Job: the outer bone of a prosthetic finger, 900 a year. Origin on its hinge, X to the tip, Z to the back, in mm.

It hangs on a 3 mm pin in a fork 8 wide, whose cheeks end in R5.5. Open, it is bent 17° and must rest on the fork segment's hollow front edge (R9, centred 8.2 ahead of the hinge along that segment); it then folds 79° further. A 1.5 mm steel link drives it through a 2 mm pin at (−4.7, 2.9).

At (28.4, −0.2) an upright 3 mm pin, 8 long, takes the cord, either bare or with a sheave 6.8 × 2.2. Two 0.8 mm cords come in at Y ±2.5. The pin sees 145 N.

A soft tip, moulded to suit your end, covers everything beyond X 22 and must come off by hand. Its flat pad faces forward and down at 45° through (34.4, −2.5) and takes 18 N; back it up.

This small piece has crossing holes, a slot and a barb, so it is sintered in PA12, and its pin holes are reamed.

The tongue is 7.4 mm wide, 0.3 mm clear of each cheek, with a 2 mm slot for the link. A round heel behind the body lands on the fork segment's edge at 17°, so a knock on the open finger goes into nylon and not into the link.

Beyond X 22 a barbed stub carries the soft tip. Its neck is 3 mm long and 1.1 mm smaller all round than the barb, so the tip snaps over and can be pulled off. The stub is bevelled at 45°, 1.3 mm behind the pad, and so backs the pinch.

A window 2.6 mm high through the stub takes sheave or knot. Above and below it about 5.4 mm of the pin is held: 145 / (5.4 × 3) = 9 MPa. Two 1.8 mm channels lead the cords in.

The model, in FreeCAD:

```python
"""Finger tip segment."""

import FreeCAD as App
import Part
from FreeCAD import Vector
from math import acos, atan2, copysign, cos, degrees, radians, sin

FAR = 100  # length of a cut that goes right through
GAP = 0.3  # between printed faces that move
PIN_D, SMALL_PIN_D = 3, 2  # ISO 2338 parallel pins
TIGHT = -0.05
FREE = 0.05
LEAD_IN = 0.3
TWIN_HOLE_D = 1.8
BACK_Z = 8
TIP_ROWS = [
    (0, -7, 5.4, -5, 6.8, (4, 3)),
    (0, -2, 6.6, -5.6, 7.8, (4.2, 3)),
    (0, 4, 7.1, -5.7, 7.9, (4.2, 3)),
    (0.5, 2, 6.8, -4.9, 7.5, (4.2, 3)),
    (1, 0, 7.1, -5.9, 6.7, (3, 2.7)),
]
FORK_W = 8
FORK_R = 5.5
SEAM_BACK = 0.8
SEAM_R = 9
EAR_R, TONGUE_R = 7.65, 3.8
CRANK_ARM, CRANK_ANGLE = 5.5, 131  # the link's pin in the tip segment, with the digit open
LINK_RIM = 1.2
LINK_SLOT = 2
CORD_Y = 2.5
CORD_IN = (6.5, -3.4)
FLAT_AT, FLAT_SLOPE, CAP_WALL = (12.4, -2.5), 45, 1.3  # the flat pad under a grip tip's nose
STUB_ROWS, STUB_CATCH = [(3, 0.3, 5.6, 4.5), (8, -0.3, 5, 4.1), (13, -0.6, 2.4, 1.9)], 1.1  # x, z, half width and half height
SHEAVE_D = 6.8
SHEAVE_SLOT = 2.6
CORD_PIN = (6.4, -0.2)
FINGER_BEND = 17  # of the tip segment, with the digit open


def polar(radius, angle, about=(0, 0)):
    return about[0] + radius * cos(radians(angle)), about[1] + radius * sin(radians(angle))


def xz(point, y=0):
    return Vector(point[0], y, point[1])


def section(x, y0, y1, z0, z1, fullness, count=6):
    """A rounded outline across X: fullness 2 is an ellipse, 6 nearly square; (back, palm)."""
    mid = (z0 + z1) / 2
    points = []
    for quarter in range(4):
        fine, power = [], 2 / fullness[quarter // 2]
        for k in range(201):
            c, s = (round(v, 12) for v in polar(1, 90 * (quarter + k / 200)))
            y = (y0 + y1) / 2 + (y1 - y0) / 2 * copysign(abs(c) ** power, c)
            z = ((z1 if s > 0 else z0) - mid) * abs(s) ** power
            fine.append(Vector(x, y, mid + z))
        run = [0]
        for a, b in zip(fine, fine[1:]):
            run.append(run[-1] + a.distanceToPoint(b))
        for k in range(count):
            at = run[-1] * k / count
            i = max(j for j, r in enumerate(run) if r <= at)
            a, b = fine[i], fine[i + 1]
            points.append(a + (b - a) * ((at - run[i]) / (run[i + 1] - run[i])))
    rim = Part.BSplineCurve()
    rim.interpolate(Points=points, PeriodicFlag=True, Parameters=[float(k) for k in range(len(points) + 1)])
    return Part.Wire([rim.toShape()])


def arc(radius, start, end, about=(0, 0)):
    """An arc in the XZ plane, between two angles."""
    return Part.Arc(*(xz(polar(radius, angle, about)) for angle in (start, (start + end) / 2, end))).toShape()


def lines(*points):
    return Part.makePolygon([xz(point) for point in points]).Edges


def prism(edges, half):
    """An outline in the XZ plane, extruded both ways."""
    face = Part.Face(Part.Wire(edges))
    face.translate(Vector(0, -half, 0))
    return face.extrude(Vector(0, 2 * half, 0))


def rod(start, end, diameter):
    return Part.makeCylinder(diameter / 2, (end - start).Length, start, end - start)


def lead_in(mouth, inward, diameter, over=0.5):
    return Part.makeCone(diameter / 2 + LEAD_IN + over, diameter / 2 - LEAD_IN, over + 2 * LEAD_IN, mouth - inward * over, inward)


def pin_hole(point, diameter, half):
    """A hole along Y, with a lead-in on each flank."""
    hole = rod(xz(point, -FAR / 2), xz(point, FAR / 2), diameter)
    return hole.multiFuse([lead_in(xz(point, side * half), Vector(0, -side, 0), diameter) for side in (1, -1)])


def ellipse(x, z, half, high):
    """An upright ellipse across X."""
    return Part.Wire([Part.Ellipse(Vector(x, half, z), Vector(x, 0, z + high), Vector(x, 0, z)).toShape()])


def stub():
    """The barbed end of a tip segment, over which the grip tip snaps; it backs the whole of the flat pad."""
    neck, z, half, high = STUB_ROWS[0]
    barb = Part.Face(ellipse(0, z, half - STUB_CATCH, high - STUB_CATCH)).extrude(Vector(neck, 0, 0))
    barb = barb.fuse(Part.makeLoft([ellipse(*row) for row in STUB_ROWS], True, False, False, 8)).removeSplitter()
    normal = xz(polar(1, 90 + FLAT_SLOPE))
    return barb.cut(Part.makeCylinder(FAR / 2, FAR / 2, xz(FLAT_AT) + normal * CAP_WALL, normal * -1))


def in_stub(y):
    """Where a cord's channel enters the stub's window."""
    return xz(CORD_PIN, y) - Vector(SHEAVE_D / 2 - 0.5, 0, 0)


length, bend = 22, FINGER_BEND  # middle joint to the edge of the grip tip
rows = [section(share * length + x, -half, half, z0, z1, fullness) for share, x, half, z0, z1, fullness in TIP_ROWS]
segment = Part.makeLoft(rows, True, False, False, 8)

# the round heel, which butts on the first segment and relieves the link when the digit is open, and room for the fork
heel = Part.makeBox(24 + GAP, 24, 24, Vector(-20, -12, -12))
heel = heel.cut(Part.makeCylinder(SEAM_R, 30, Vector(SEAM_R - SEAM_BACK + 0.05, 0, -15)))
segment = segment.cut(heel.rotated(Vector(0, 0, 0), Vector(0, 1, 0), -bend))
fork_r = FORK_R + GAP
fork = [arc(fork_r, 15, 270)] + lines((0, -fork_r), (0, -10), (9.5, -10), polar(fork_r, 15))
segment = segment.cut(prism(fork, FAR / 2))

# the tongue, slotted for the link
crank = CRANK_ANGLE + bend
crank_pin = polar(CRANK_ARM, crank)
crank_r = EAR_R - CRANK_ARM - 0.02
low = degrees(atan2(-1, 8))
# where the rounds about the two pins meet, as seen from either pin
at_joint = degrees(acos((TONGUE_R**2 + CRANK_ARM**2 - crank_r**2) / (2 * TONGUE_R * CRANK_ARM)))
at_crank = degrees(acos((crank_r**2 + CRANK_ARM**2 - TONGUE_R**2) / (2 * crank_r * CRANK_ARM)))
tongue = [
    arc(EAR_R, low, crank),
    *lines(polar(EAR_R, crank), polar(crank_r, crank, crank_pin)),
    arc(crank_r, crank, crank + 180 - at_crank, crank_pin),
    arc(TONGUE_R, crank + at_joint, low + 360),
    *lines(polar(TONGUE_R, low), polar(EAR_R, low)),
]
segment = segment.fuse(prism(tongue, FORK_W / 2 - GAP)).removeSplitter()

room = SMALL_PIN_D / 2 + LINK_RIM + GAP
right, top = polar(CRANK_ARM, CRANK_ANGLE, (room, room + 1))
left = right - 2 * EAR_R
slot = [arc(room, 0, 90, (right - room, top - room))] + lines(
    (right - room, top), (left, top), (left, -EAR_R), (EAR_R / 2, -EAR_R), (0, 0), (right, 0), (right, top - room)
)
segment = segment.cut(prism(slot, LINK_SLOT / 2).rotated(Vector(0, 0, 0), Vector(0, 1, 0), -bend))
for at, diameter in (((0, 0), PIN_D + FREE), (crank_pin, SMALL_PIN_D + TIGHT)):
    segment = segment.cut(pin_hole(at, diameter, FORK_W / 2 - GAP))
segment = segment.fuse(stub().translated(Vector(length, 0, 0))).removeSplitter()

# the window for sheave or knot, its pin, and the two cord channels
window = Vector(length, 0, 0) + xz(CORD_PIN)
size = Vector(SHEAVE_D + 2 * GAP, 2 * FORK_W, SHEAVE_SLOT)
segment = segment.cut(Part.makeBox(size.x, size.y, size.z, window - size * 0.5))
segment = segment.cut(Part.makeCylinder((PIN_D + TIGHT) / 2, 2 * BACK_Z, window - Vector(0, 0, BACK_Z)))
for y in (-CORD_Y, CORD_Y):
    start, end = xz(CORD_IN, y), Vector(length, 0, 0) + in_stub(y)
    segment = segment.cut(rod(start - (end - start) * 0.05, end, TWIN_HOLE_D))

result = segment
Part.show(result)
```
